Four of these hang a drone's liquid tank from rails on its frame. That makes 2,000 a year.

Use the tank's side boss as datum: its face is vertical, 26 mm across, with a horizontal M5 thread in the middle. The rail's underside is 151 mm above that thread's axis. The rail is 4.76 mm thick and has a vertical 5.5 mm hole, 3 mm outboard of the boss's face. The tank's wall stands 4 mm inboard of the same face and runs up beside the part.

A hard landing with tank and battery full pulls 120 N along the part. Sideways forces are taken elsewhere. The tank comes off for service, from outside and with hand tools. Pesticide drips on everything here.

A plain tie in tension, 120 N at worst: the joints set its size. I use 10 mm round bar in 6061-T6, 158 mm long. Placed under the rail's hole, its axis is 7 mm from the tank's wall, so the bar clears the wall by 2 mm.

The top is tapped M5, 12 mm deep, for a screw down through the rail. At the bottom two flats, 22 mm long, leave a tongue 6 mm thick. Its inner face then lies 3 mm from the axis, exactly on the boss, and the screw pulls flat against flat. The flats end 15 mm above the screw's axis, which is 2 mm above the top of the 26 mm boss. At 20 mm long they would end level with it and leave no gap: a flat milled slightly short could catch on the boss's rim and hold the faces apart.

A 5.5 mm cross hole sits 7 mm from the lower end. About 23 mm² remains beside it, so the landing load makes 120 / 23 = 5 MPa. The 3 mm offset to the boss adds bending of 120 × 3 / 20 mm³ = 18 MPa, still little for this alloy. A thinner bar would carry that too, but there would be little metal left round an M5 hole. Lathe work, two milled flats and clear anodising finish it.

The model, in CadQuery:

```python
"""Tank hanger, upright. Its origin is the middle of its lower end, 7 mm below the axis of the boss's thread and 3 mm outboard of the boss's face.

ARM_Z, LOWER_TOP, LOWER_Z, RAIL_Z and HANGER_Z are heights above the ground; HANGER_Z is that of the boss's thread.
"""

import math
import cadquery as cq

ARM_Z = 350
EDGE = 0.5  # lead-in chamfer
PITCH = {3: 0.5, 4: 0.7, 5: 0.8, 8: 1.25}  # ISO coarse threads
CORE = {3: 2.5, 4: 3.3, 5: 4.2}
CLEAR = {3: 3.4, 4: 4.5, 5: 5.5}
DRILL_POINT = 140
PLATE_T = 2.28
FRAME_GAP = 48
LOWER_TOP = ARM_Z - FRAME_GAP / 2
LOWER_Z = LOWER_TOP - PLATE_T
RAIL_T = 4.76
HANGER_Z = 168
HANGER_D = 10
HANGER_EYE = 7
HANGER_FLAT_T = 6
HANGER_FLAT_L = 22  # ends 2 mm above the boss's rim
HANGER_TAP = 12


def tan(angle):
    return math.tan(math.radians(angle))


def lathed(profile):
    """A round body from its half section: (radius, z)."""
    return cq.Workplane("XZ").polyline(profile).close().revolve(360, (0, 0, 0), (0, 1, 0))


def drill_depth(thread, depth):
    return depth + 3 * PITCH[thread]


def tapped(thread, depth):
    """A blind tapped hole, from z = 0 downward, with its core hole and the drill's point."""
    core, end = CORE[thread] / 2, drill_depth(thread, depth)
    return lathed([(0, 0), (thread / 2, 0), (thread / 2, -depth), (core, -depth), (core, -end), (0, -end - core / tan(DRILL_POINT / 2))])


RAIL_Z = LOWER_Z - RAIL_T
HANGER_L = RAIL_Z - HANGER_Z + HANGER_EYE

flats = (
    cq.Workplane("XY")
    .pushPoints([(0, way * (HANGER_FLAT_T + HANGER_D) / 2) for way in (1, -1)])
    .rect(2 * HANGER_D, HANGER_D)
    .extrude(HANGER_FLAT_L)
)
eye = (
    cq.Workplane("XZ", origin=(0, 0, HANGER_EYE))
    .circle(CLEAR[5] / 2)
    .extrude(HANGER_D, both=True)
)

hanger = (
    cq.Workplane("XY")
    .circle(HANGER_D / 2)
    .extrude(HANGER_L)
    .edges("%CIRCLE")
    .chamfer(EDGE)
    .cut(tapped(5, HANGER_TAP).translate((0, 0, HANGER_L)))
    .cut(flats)
    .cut(eye)
)

result = hanger
```
